This rod joins an air piston to a clamping arm and turns on a fixed cam bar inside it. Heights are from its lower end.

- Piston: M12 x 1 up to 5. Above it a sleeve and an O-ring, both 12 inside, then a ring with a 12.1 hole, clamped up against the rod at 15.5.
- Two 3.5 mm balls sit opposite each other in the rod at 9, centres 4.5 from the axis. They reach out to 6.25, into two tracks along the sleeve's bore.
- The cam bar, 8 across, reaches up to 39.
- Guide: a 14 mm PTFE-lined bush and a rod seal.
- Arm: 1:2.5 conical socket, 13.77 wide at 64.5. Its screw, M8, pulls on a washer seated at 74 and has its tip at 58.8.
- The rod must be held from above while the piston is tightened to 4 N m.
- Load: 231 N, 50 mm off the axis. No air may pass through.
- Coolant and grit; 2,000 a year.

Coolant and grit call for a rod that is both stainless and hard, so it is 420, turned, hardened and ground. The running diameter is 13.97, for the bush.

The offset load bends it with 11.6 N m. With the 8.3 cavity inside, the section modulus is about 234 mm³ and the stress 49 MPa; where the rod enters the arm, round the M8 thread, it is about 51.

The cavity is 40 mm deep and leaves the cam bar 0.15 all round. From the top come the M8 thread and, under it, a 5 mm hexagon socket for the key that holds the rod. About 3.5 mm of solid steel stays between the two holes, so air can't pass.

At the ball holes the wall is 1.8 mm thick and surrounds each ball's centre. The 11.97 seat ends in a 1 mm shoulder that takes the piston's push.

The rod is 73 long and stops 1 mm below the washer's seat, so tightening always pulls the arm onto the cone.

The part in FreeCAD (millimetres):

```python
"""Piston rod, drawn upward from its lower end at z = 0.

Names in _Z, and the z of cone_d, are heights above the clamp's base, which lies 17.5 below that end when the piston is on its bottom stop.
"""

import math
import FreeCAD as App
import Part
from FreeCAD import Vector

EDGE = 0.3  # broken edges and small lead-ins
CAP_TOP_Z = 17  # the bottom stop
PISTON_H = 14.5
PISTON_THREAD = 12  # M12 x 1
RETAINER_T = 1.5
SHOULDER_Z = CAP_TOP_Z + PISTON_H + RETAINER_T
ARM_Z = 82
ARM_H = 16
HEAD_BORE_DEPTH = 6.5
SOCKET_DEPTH = ARM_H - HEAD_BORE_DEPTH  # the cone runs through to the counterbore
SCREW_D = 8
ROD_D = 14
ROD_RUN_D = ROD_D - 0.03  # ground within the f7 that the bush asks for
ROD_END_Z = CAP_TOP_Z + 0.5
ROD_TOP_Z = ARM_Z + SOCKET_DEPTH - 1  # the rod ends short of the washer, so that the cone always grips
ROD_L = ROD_TOP_Z - ROD_END_Z
CONE_L = 9
TAPER = 1 / 2.5  # steep enough to spare the arm's side walls, and to let go when the screw is loosened
ROD_SEAT_D = PISTON_THREAD - 0.03
ROD_SEAT_L = SHOULDER_Z - ROD_END_Z
ROD_THREAD_L = 5  # as strong as the hollow neck behind it
RELIEF_W = 1.5
RELIEF_D = 10.6
CAVITY_D = 8.3
CAVITY_DEPTH = 40
ROD_TAP_DEPTH = 16.5
ROD_CORE_D = 6.8
ROD_CORE_DEPTH = 19
ROD_KEY = 5  # socket under the thread for an ISO 2936 key, which holds the rod while the piston is tightened
ROD_SOCKET = ROD_KEY + 0.05
ROD_KEY_DEPTH = 24
ROD_PILOT_D = 5.1
ROD_PILOT_DEPTH = 25.5
BALL_HOLE_D = 3.51
BALL_Z = 26.5
DRILL_POINT = 118


def point(d):
    """Height of a twist drill's point."""
    return d / 2 / math.tan(math.radians(DRILL_POINT / 2))


def cone_d(z):
    """Diameter of the cone between rod and arm at the height z."""
    return ROD_RUN_D - TAPER * (z - (ROD_TOP_Z - CONE_L))


def half_section(*corners):
    """Half the section of a round piece or hole, from (diameter, z) corners."""
    points = [Vector(d / 2, 0, z) for d, z in corners]
    return Part.Face(Part.makePolygon(points + points[:1]))


def drilled(*corners):
    """The room of a drilled hole along +z from its mouth: (diameter, depth) corners, ending in the drill's point."""
    d, depth = corners[-1]
    half = half_section((0, corners[0][1]), *corners, (0, depth + point(d)))
    return half.revolve(Vector(0, 0, 0), Vector(0, 0, 1), 360)


def sunk(d, sink_d):
    """The corners of a 90 degree countersink at a hole's mouth."""
    return (sink_d, 0), (d, (sink_d - d) / 2)


flank = (PISTON_THREAD - RELIEF_D) / 2
cavity = drilled(*sunk(CAVITY_D, CAVITY_D + 2 * EDGE), (CAVITY_D, CAVITY_DEPTH))
tapped = drilled(*sunk(SCREW_D, SCREW_D + 2 * EDGE), (SCREW_D, ROD_TAP_DEPTH), (ROD_CORE_D, ROD_TAP_DEPTH), (ROD_CORE_D, ROD_CORE_DEPTH))
pilot = drilled((ROD_PILOT_D, 0), (ROD_PILOT_D, ROD_PILOT_DEPTH))

# Piston thread, relief, piston seat, running diameter and cone
rod = half_section(
    (0, 0), (RELIEF_D, 0), (ROD_SEAT_D, flank), (ROD_SEAT_D, ROD_THREAD_L), (RELIEF_D, ROD_THREAD_L), (RELIEF_D, ROD_THREAD_L + RELIEF_W),
    (ROD_SEAT_D - 2 * EDGE, ROD_THREAD_L + RELIEF_W), (ROD_SEAT_D, ROD_THREAD_L + RELIEF_W + EDGE),
    (ROD_SEAT_D, ROD_SEAT_L), (ROD_RUN_D, ROD_SEAT_L), (ROD_RUN_D, ROD_L - CONE_L),
    (cone_d(ROD_TOP_Z - EDGE), ROD_L - EDGE), (cone_d(ROD_TOP_Z) - 2 * EDGE, ROD_L), (0, ROD_L),
).revolve(Vector(0, 0, 0), Vector(0, 0, 1), 360)

# Room for the cam bar, the two ball holes, the arm screw's thread and the key socket under it
rod = rod.cut(cavity)
rod = rod.cut(Part.makeCylinder(BALL_HOLE_D / 2, 2 * ROD_D, Vector(-ROD_D, 0, BALL_Z - ROD_END_Z), Vector(1, 0, 0)))
top = App.Placement(Vector(0, 0, ROD_L), App.Rotation(Vector(1, 0, 0), 180))
for hole in (tapped, pilot):
    rod = rod.cut(hole.transformed(top.toMatrix()))
corner_r = ROD_SOCKET / 2 / math.cos(math.radians(30))
corners = [Vector(corner_r * math.cos(math.radians(a)), corner_r * math.sin(math.radians(a)), ROD_L) for a in range(0, 360, 60)]
socket = Part.Face(Part.makePolygon(corners + corners[:1])).extrude(Vector(0, 0, -ROD_KEY_DEPTH))
rod = rod.cut(socket)

result = rod.removeSplitter()
Part.show(result)
```
